A welding robot stands on a hollow steel column, and this piece ties the column to the concrete floor.

- Datum: the column's axis at floor level.
- The column is a 180 mm square tube, wall 10 mm, outer corner radius 15 mm, of weldable steel. It stands centred and square, and a plate closes its upper end.
- Four M16 anchor studs rise from the floor on a 310 mm square, sides parallel to the column's. Their washers are 30 mm across.
- The moving robot rocks the foot by ±1,000 N m in any direction, all day.
- The floor space is 400 mm square.
- Fitters handle it, and it stands in a dusty welding cell.
- 1,000 a year.

The foot has to carry a reversing moment from the column's edge out to four anchors. I cut it from 15 mm S235 plate by laser and weld the column on all round, then paint it.

The worst direction is the diagonal. One anchor then pulls 1,000 / (2 × 0.219) = 2.3 kN, 98 mm from the column's corner. Across the 267 mm of plate there, that is 22 MPa. An 8 mm plate would see 79 MPa, both ways, which is too much beside a weld.

The plate is 360 mm square. That leaves 16 mm of steel outside each 18 mm anchor hole and stays inside the floor space. A 20 mm hole in the centre vents the column, which would otherwise be sealed while it is welded. The outer edges have a 0.5 mm chamfer for the hands that lift it.

The part in build123d (millimetres):

```python
"""Floor plate."""

import functools
import math
from collections import namedtuple
from build123d import *

X, Y, Z = Vector(1, 0, 0), Vector(0, 1, 0), Vector(0, 0, 1)
CUT = Mode.SUBTRACT


def at(point, way=Z, spin=0):
    """The place at a point whose z lies along way, turned about it by spin."""
    return Plane(origin=point, x_dir=Y if abs(way.X) > 0.99 else Y.cross(way) if abs(way.Y) < 0.99 and abs(way.Z) < 0.999 else X, z_dir=way).location * Rot(0, 0, spin)


def spot(place, point=(0, 0, 0)):
    return (place * Pos(Vector(point))).position


CLEARANCE = {3: 3.4, 4: 4.5, 5: 5.5, 6: 6.6, 8: 9, 10: 11, 12: 14, 16: 18}
COUNTERBORE = {3: 6.2, 4: 8, 5: 10, 6: 11, 8: 15, 10: 18, 16: 34}
CLINCH_HOLE = 5.4  # self-clinching nut M4
EDGE = 0.5  # the break on cut edges that a hand meets
FLOOR_PLATE, FLOOR_T, ANCHOR_PITCH = 360, 15, 310
VENT_D = 20
SHEET, SHEET_R = 2.5, 2.5


def k_factor(radius, thickness):
    return 0.38 if radius <= thickness else 0.43


def allowance(angle, radius=SHEET_R, thickness=SHEET):
    return math.radians(abs(angle)) * (radius + k_factor(radius, thickness) * thickness)


def bend_frame(bend):
    return Plane(origin=bend.start, x_dir=Vector(bend.end) - Vector(bend.start), z_dir=Z).location


def swing(bend):
    """How a bend moves what lies on its flange."""
    width = allowance(*bend[2:])
    centre = Pos(0, -width / 2, bend.thickness + bend.radius if bend.angle > 0 else -bend.radius)
    return bend_frame(bend) * centre * Rot(bend.angle, 0, 0) * centre.inverse() * Pos(0, -width, 0) * bend_frame(bend).inverse()


def square_of(place, pitch_x, pitch_y):
    return [spot(place, (i * pitch_x / 2, j * pitch_y / 2)) for i in (-1, 1) for j in (-1, 1)]


def outline(circles, inset=0):
    """The face inside a band drawn anticlockwise round circles (x, y, radius); a negative radius is a hollow."""
    rings = [(Vector(x, y), r - inset) for x, y, r in circles]
    spans = []
    for (a, ra), (b, rb) in zip(rings, rings[1:] + rings[:1]):
        turn = math.atan2((b - a).Y, (b - a).X) - math.acos(max(-1, min(1, round((ra - rb) / (b - a).length, 12))))
        out = Vector(math.cos(turn), math.sin(turn))
        spans.append((a + out * ra, b + out * rb, Z.cross(out)))
    edges = []
    for (_, arrive, way), (leave, reach, _) in zip(spans[-1:] + spans, spans):
        edges.append(Edge.make_tangent_arc(arrive, way, leave))
        if (reach - leave).length > 1e-4:
            edges.append(Edge.make_line(leave, reach))
    return Face(Wire(edges))


def rounded(corners, inset=0):
    """The face of an anticlockwise polygon with corners (x, y, radius)."""
    circles = []
    for before, (x, y, radius), after in zip(corners[-1:] + corners, corners, corners[1:] + corners[:1]):
        into, away = (Vector(x, y) - Vector(before[:2])).normalized(), (Vector(after[:2]) - Vector(x, y)).normalized()
        turn = into.cross(away).Z
        centre = Vector(x, y) + (away - into) * (radius / abs(turn))
        circles.append((centre.X, centre.Y, math.copysign(radius, turn)))
    return outline(circles, inset)


def oblong(x0, x1, y0, y1, radius=0):
    corners = [(x0, y0), (x1, y0), (x1, y1), (x0, y1)]
    return rounded([(*c, radius) for c in corners]) if radius else polygon(corners)


def polygon(points):
    return Face(Wire.make_polygon([Vector(p) for p in points]))


def disc(x, y, across):
    return Pos(x, y) * Face(Wire.make_circle(across / 2))


def cleared(screws, sunk=0):
    """Clearance holes through the grip, counterbored by sunk."""
    add([Solid.make_cylinder(CLEARANCE[screws.size] / 2, screws.grip, Plane(at(p, screws.out))) for p in screws.points], mode=CUT)
    if sunk:
        add([Solid.make_cylinder(COUNTERBORE[screws.size] / 2, sunk, Plane(at(p + screws.out * screws.grip, screws.out))) for p in screws.points], mode=CUT)


Sheet = namedtuple("Sheet", "flat thickness place bends passed threads", defaults=[Pos(), (), (), ()])


def fold(solid, bend):
    frame, width, length = bend_frame(bend), allowance(*bend[2:]), (Vector(bend.end) - Vector(bend.start)).length
    parts = (Part() + solid - frame * Solid.make_box(length + 0.2, width, bend.thickness, Plane((-0.1, -width / 2, 0)))).solids()
    flange = min(parts, key=lambda s: s.distance_to(spot(frame, (length / 2, width / 2, bend.thickness / 2))))
    section = polygon([(x, -width / 2, z) for x, z in ((0, 0), (length, 0), (length, bend.thickness), (0, bend.thickness))])
    axis = Axis((0, -width / 2, bend.thickness + bend.radius), X) if bend.angle > 0 else Axis((0, -width / 2, -bend.radius), -X)
    return Part() + [*(s for s in parts if s is not flange), frame * Solid.revolve(section, abs(bend.angle), axis), swing(bend) * flange]


def sheet_metal(sheet):
    """Extrudes the flat, folds it, and makes its screw holes; sheet that is thinner than its screw takes a clinch nut."""
    add(sheet.place * functools.reduce(fold, sheet.bends, Solid.extrude(sheet.flat.faces()[0], Z * sheet.thickness)))
    for screws in sheet.passed:
        cleared(screws)
    for screws in sheet.threads:
        across = screws.size if sheet.thickness >= screws.size else CLINCH_HOLE
        add([Solid.make_cylinder(across / 2, sheet.thickness, Plane(at(p, -screws.out))) for p in screws.points], mode=CUT)


def floor_plate_sheet():
    flat = oblong(-FLOOR_PLATE / 2, FLOOR_PLATE / 2, -FLOOR_PLATE / 2, FLOOR_PLATE / 2, 3)
    return Sheet(flat - [disc(p.X, p.Y, CLEARANCE[16]) for p in square_of(Pos(), ANCHOR_PITCH, ANCHOR_PITCH)] - disc(0, 0, VENT_D), FLOOR_T)


def plate_rims(plate):
    return [edge for face in plate.faces().filter_by(Plane.XY) for edge in face.outer_wire().edges()]


with BuildPart() as piece:
    sheet_metal(floor_plate_sheet())
    chamfer(plate_rims(piece), EDGE)

result = piece.part
```
